- Upright of a garden bell stand, between a heavy base and the frame that holds the bell.
- Its foot stands on a flat seat 65 mm above the ground, inside a centring lip of 77.4 mm bore and 3 mm height, and is welded all round to solid steel.
- Its top carries a flat disc, 140 mm across, welded from below. A tube stub 50.8 mm across hangs 5.2 mm down from the disc, inside the post.
- The bell's mouth is 195 mm above the disc's underside and must be 700 to 950 mm above the ground.
- The swinging bell bends the foot with about 22 Nm.
- Water from above runs down inside and leaves through a 20 mm hole in the base, in the middle of the seat. Outdoors; 24 a year.

The mouth height leaves a length between 440 and 690 mm. I take 559 mm, near the middle, which puts the mouth at 819 mm.

Stock mild steel tube, 76.2 mm outside, fits the centring lip with 1.2 mm of play. Two square saw cuts finish it, and both ends sit flat for welding.

The wall is 4.76 mm. Strength doesn't ask for it: 22 Nm on a section modulus of 18,000 mm³ is little over 1 MPa. But a thin wall would burn through easily when welded to a solid base, and the 4.7 kg of tube helps to hold the stand down. The 66.7 mm bore clears the stub by about 8 mm all round and lets the water through.

CAD program (CadQuery, mm):

```python
"""Post."""

import cadquery as cq

post_d, post_length = 76.2, 559
post_wall = 4.76

result = (
    cq.Workplane("XY")
    .circle(post_d / 2)
    .circle(post_d / 2 - post_wall)
    .extrude(post_length)
)
```
